A finger slides this cover off the vanity mirror in a sun visor. Distances run from the track's end wall on the shut side. The opening to be covered is 60.5 mm wide and runs from 3.5 to 148.5 mm; open, at least 110 mm of it must be free. The track is 67.45 mm wide and 292 mm long, and 2.45 mm high between its ledges and the rails above, which begin at 156 mm. Inside the opening, parts may rise 7 mm above the cover. At 155 mm a spring nose presses on one long edge with 5 N, and should click when the cover is shut and when it is open. At 242 mm a switch leaf stands 2.2 mm into the path of the same edge and must be pushed aside near the end of opening. The yearly quantity is 150,000.

Length follows from the rails: at 160 mm the shut door's far end already lies 4 mm under them, so it can't catch as it starts. The remaining 132 mm of track is the stroke, which frees 128 mm of the opening.

It is a flat PC-ABS plate, 67 x 2 mm, with 0.45 mm of play in width and height. Two V notches, 0.75 mm deep, lie in the sprung edge at 23 and 155 mm from the rear end, so the spring's nose drops in at both ends of the stroke. The same edge pushes the switch leaf for the last 50 mm.

The grip is a half-round bar near the rear end, 51 mm long and 3.3 mm high, with four fine ribs for the finger. It stays inside the opening over the whole stroke. Solid, it would leave a sink mark, so it is cored from behind to a 2 mm wall. The gate is on the end that never shows.

CAD program (CadQuery, mm):

```python
"""Door, shut. x = 0 is the middle of the opening, 76 mm from the track's end wall on the shut side."""

import math

import cadquery as cq

DOOR_L, DOOR_W, DOOR_T, DOOR_X, STROKE = 160, 67, 2, -76, 132  # DOOR_X: its end when shut
GRIP_X, GRIP_L, GRIP_R, GRIP_RIBS = -67.5, 51, 3.3, [-42, -14, 14, 42]
SPRING_X = 79
CLICK_L, CLICK_DEPTH = 3.2, 0.75  # V notches in the door's edge, which the spring's nose drops into when shut and when open


def grip(radius):
    """The grip's half-round bar, on the door's face."""
    y = GRIP_L / 2 - GRIP_R
    c = radius * math.sqrt(0.5)
    half = (
        cq.Workplane("XY", origin=(GRIP_X, 0, DOOR_T))
        .moveTo(0, -y - radius)
        .threePointArc((c, -y - c), (radius, -y))
        .lineTo(radius, y)
        .threePointArc((c, y + c), (0, y + radius))
        .close()
        .revolve(180, (0, 0, 0), (0, -1, 0))
    )
    base = (
        cq.Workplane("XY", origin=(GRIP_X, 0, 0))
        .slot2D(2 * y + 2 * radius, 2 * radius, 90)
        .extrude(DOOR_T)
    )
    return half.union(base)


door = (
    cq.Workplane("XY")
    .box(DOOR_L, DOOR_W, DOOR_T, centered=(True, True, False))
    .edges("|Z")
    .fillet(2)
    .translate((DOOR_X + DOOR_L / 2, 0, 0))
)
for travel in (0, STROKE):
    notch = (
        cq.Workplane("XY", origin=(SPRING_X - travel, DOOR_W / 2, 0))
        .polyline([(-CLICK_L / 2, 0), (0, -CLICK_DEPTH), (CLICK_L / 2, 0)])
        .close()
        .extrude(DOOR_T)
    )
    door = door.cut(notch)

door = door.union(grip(GRIP_R))
for angle in GRIP_RIBS:
    a = math.radians(angle)
    rib = (
        cq.Workplane("XZ")
        .center(GRIP_X - (GRIP_R - 0.85) * math.sin(a), DOOR_T + (GRIP_R - 0.85) * math.cos(a))
        .circle(1)  # ribs
        .extrude(GRIP_L / 2 - GRIP_R - 0.5, both=True)
    )
    door = door.union(rib)
door = door.cut(grip(GRIP_R - DOOR_T))  # cored from behind

result = door
```
